Choose the part that turns the mains into DC at the input of a 1 kW power supply.

- Input 100 to 250 V AC, up to 6 A.
- Heat at most 9 W, passed into an earthed heat sink through a 0.25 mm pad.
- The sink's face stands upright on the circuit board. It has one M3 thread for this part, 11.3 mm from the sink's end and 13.75 mm above the board.
- The next device starts 24.1 mm from the same end. In front of the face 10 mm is free, screw head included.
- The board is drilled to suit the leads and soldered from below.
- 100,000 a year, from more than one source if possible.

Four single diodes in 10 mm packages would need over 40 mm of sink, and there are 24. So I buy a complete bridge in the flat GBU package, which is a common type with a plastic back and one screw hole.

The mains peaks at 250 x 1.414 = 354 V. An 800 V, 8 A type leaves more than twice that for surges, and a third more current than the 6 A needed. Two diodes conduct at a time, and hot each drops about 0.8 V at these currents: 5.4 A average x 2 x 0.8 V is about 8.6 W, just inside the 9 W. Data sheets allow about 1 V cold, which would give 10.8 W, so I take only makes whose curve shows at most 0.83 V at 7 A, hot.

The body is 22 wide, 18.6 high and 3.5 thick. Centred on the thread it reaches from 0.3 to 22.3 along the sink, which leaves 1.8 to the next device. Its lower edge stands 3 above the board. Four leads in a row, 5.08 apart, go straight down into it. The bevelled top corner marks one end, so a reversed part can be seen.

The model, in CadQuery:

```python
"""Bridge. Its origin is on the board's top, at the body's back and in line with the thread, 11.3 from the sink's end.
+y leads away from that end, and the sink is on the +x side."""

import cadquery as cq

BOARD_T = 1.6
SINK_H = 33.6
FIN_T, FIN_PITCH, FINS = 1.2, 5.5, 5
FIN_GAPS = [SINK_H - FIN_T / 2 - FIN_PITCH * (i + 0.5) for i in range(FINS - 1)]
BRIDGE_Z = FIN_GAPS[3]
BRIDGE_T = 3.5
LEAD_OUT = 1.5
BRIDGE_LEADS = [(-2.1, y) for y in (7.62, 2.54, -2.54, -7.62)]


body = (
    cq.Workplane("XY", origin=(-BRIDGE_T / 2, 0, 3))
    .box(BRIDGE_T, 22, 21.6 - 3, centered=(True, True, False))
    .edges("|X and >Z and >Y")
    .chamfer(3.2)
)

hole = cq.Workplane("YZ", origin=(0, 0, BRIDGE_Z)).circle(1.8).extrude(-BRIDGE_T)

leads = (
    cq.Workplane("XY", origin=(0, 0, -BOARD_T - LEAD_OUT))
    .pushPoints(BRIDGE_LEADS)
    .rect(0.5, 1.2)
    .extrude(BOARD_T + LEAD_OUT + 3)
)

result = body.cut(hole).union(leads)
```
